A quadcopter's arm reaches from a central clamp to a motor that pulls up with 15 N; it works outdoors, must be light, and can't be carbon fibre. In mm from the frame's centre, x across and y fore and aft, vertical M3 screws hold it at (10, 10), (15.25, 15.25) and (9.6, 25), flat plates grip it above and below to about 4 mm beyond the second screw, and the motor stands at (86.9, 75.4) on four M3 screws set in a square, on any circle from 16 to 19 mm, with a 7 mm shaft clip under its middle. Three more arms fill the other quadrants and should brace this one at the two middle lines; one shape must serve all four places, 1,200 times a year.

The clamp edge sees 15 N x 90 mm = 1,350 N mm. At 14 mm wide and 5 mm thick the section is 58 mm³, so the stress is 23 MPa. Phenolic laminate bears roughly 100 MPa and is light, so I rout the arm from 5 mm sheet with the fibres along it. It is far softer than carbon: the motor rises about 4 mm at full thrust. A thinner arm would bend much more.

The shank tapers to 9 mm as the moment falls, then widens to a pad about 21 mm across. Four radial slots, 3.2 mm wide, take every motor circle from 16 to 19 mm, and a 7.5 mm hole clears the shaft clip.

An ear reaches sideways to the third screw. The root is cut square along the two middle lines, 0.05 mm short of each, so neighbours touch under a hard blow. The section is flat and plain, so turning the arm over gives the opposite hand.

The part in CadQuery (millimetres):

```python
"""Arm. One shape serves all four corners; two arms lie turned over.

The origin is on the second screw, (15.25, 15.25) from the frame's centre, at the arm's underside.
x runs toward the motor, 40 degrees from the frame's x.
"""

import math
import cadquery as cq

ARM_T = 5
STACK = 30.5  # standard 30.5 x 30.5 M3 board stack
MINI_STACK = 20  # standard 20 x 20 M3 board stack
MID_POST = (9.6, 25)
M3_CLEAR = 3.2
DIAGONAL, ARM_ANGLE = 230, 40
ARM_WAY = cq.Vector(math.cos(math.radians(ARM_ANGLE)), math.sin(math.radians(ARM_ANGLE)))
ARM_ROOT = cq.Vector(STACK / 2, STACK / 2)
ARM_REACH = math.sqrt((DIAGONAL / 2) ** 2 - ARM_ROOT.cross(ARM_WAY).Length ** 2) - ARM_ROOT.dot(ARM_WAY)
PAD_SIDE = [(-20.5, -4, 42, 0), (-6.9, -10.7, 3, 16), (6.6, -10.7, 3, 80)]  # from the motor axis: neck, two shoulders
PAD_TIP = (30.5, 0, 0.8, 80)
PAD_WINDOW = [(9, -4.9, 1.1, 0), (22, 0, 1.1, 0), (9, 4.9, 1.1, 0)]
MOTOR_CIRCLES, MOTOR_RELIEF_D = (16, 19), 7.5  # standard 16 and 19 mm M3 motor patterns
MOTOR_SLOT_ANGLES = (45, 135, 225, 315)
ARM_EAR = [(7, 6.6, 4.5, 0), (5.1, 17.9, 4.3, 0)]
ROOT_PLAY, ROOT_END, ROOT_SIDE, ROOT_R = 0.1, 11.3, 10.6, 1  # the roots meet on the two middle lines


def pair(x, y):
    return [(-x, y), (x, y)]


def four(x, y):
    return pair(x, -y) + pair(x, y)


MID_POSTS = four(*MID_POST)
STACK_HOLES = four(STACK / 2, STACK / 2)
INNER_HOLES = four(MINI_STACK / 2, MINI_STACK / 2)


def on_arm(x, y):
    """A point of the frame, in the coordinates of the arm that lies toward +x +y."""
    point = cq.Vector(x, y) - ARM_ROOT
    return (point.dot(ARM_WAY), ARM_WAY.cross(point).z)


ARM_HOLES = [on_arm(*INNER_HOLES[-1]), on_arm(*STACK_HOLES[-1]), on_arm(*MID_POSTS[-1])]


def outline(corners):
    """A sketch bounded by lines and arcs through the corners."""
    path = cq.Workplane("XY").moveTo(*corners[0][:2])
    for (_, _, _, bow), (x2, y2, *_) in zip(corners, corners[1:] + corners[:1]):
        if bow:
            path = path.radiusArc((x2, y2), bow)
        else:
            path = path.lineTo(x2, y2)
    sketch = cq.Sketch().face(path.close().val())
    for x, y, radius, _ in corners:
        if radius:
            sketch = sketch.vertices(cq.selectors.NearestToPointSelector((x, y, 0))).fillet(radius).reset()
    return sketch


bows = [0, *(corner[3] for corner in PAD_SIDE[:-1])]
far_side = [(x, -y, radius, bow) for (x, y, radius, _), bow in zip(PAD_SIDE, bows)][::-1]
pad = [(ARM_REACH + x, *rest) for x, *rest in [*PAD_SIDE, PAD_TIP, *far_side]]
gap = ROOT_PLAY / 2
root = [(*on_arm(x, y), ROOT_R, 0) for x, y in ((gap, ROOT_END), (gap, gap), (ROOT_SIDE, gap))]
window = cq.Workplane("XY").placeSketch(outline([(ARM_REACH + x, *rest) for x, *rest in PAD_WINDOW])).extrude(ARM_T)

result = (
    cq.Workplane("XY")
    .placeSketch(outline(pad + ARM_EAR + root))
    .extrude(ARM_T)
    .cut(window)
    .pushPoints(ARM_HOLES)
    .circle(M3_CLEAR / 2)
    .cutThruAll()
    .center(ARM_REACH, 0)
    .circle(MOTOR_RELIEF_D / 2)
    .cutThruAll()
    .polarArray(sum(MOTOR_CIRCLES) / 4, MOTOR_SLOT_ANGLES[0], 360, len(MOTOR_SLOT_ANGLES))
    .slot2D((MOTOR_CIRCLES[1] - MOTOR_CIRCLES[0]) / 2 + M3_CLEAR, M3_CLEAR)
    .cutThruAll()
)
```
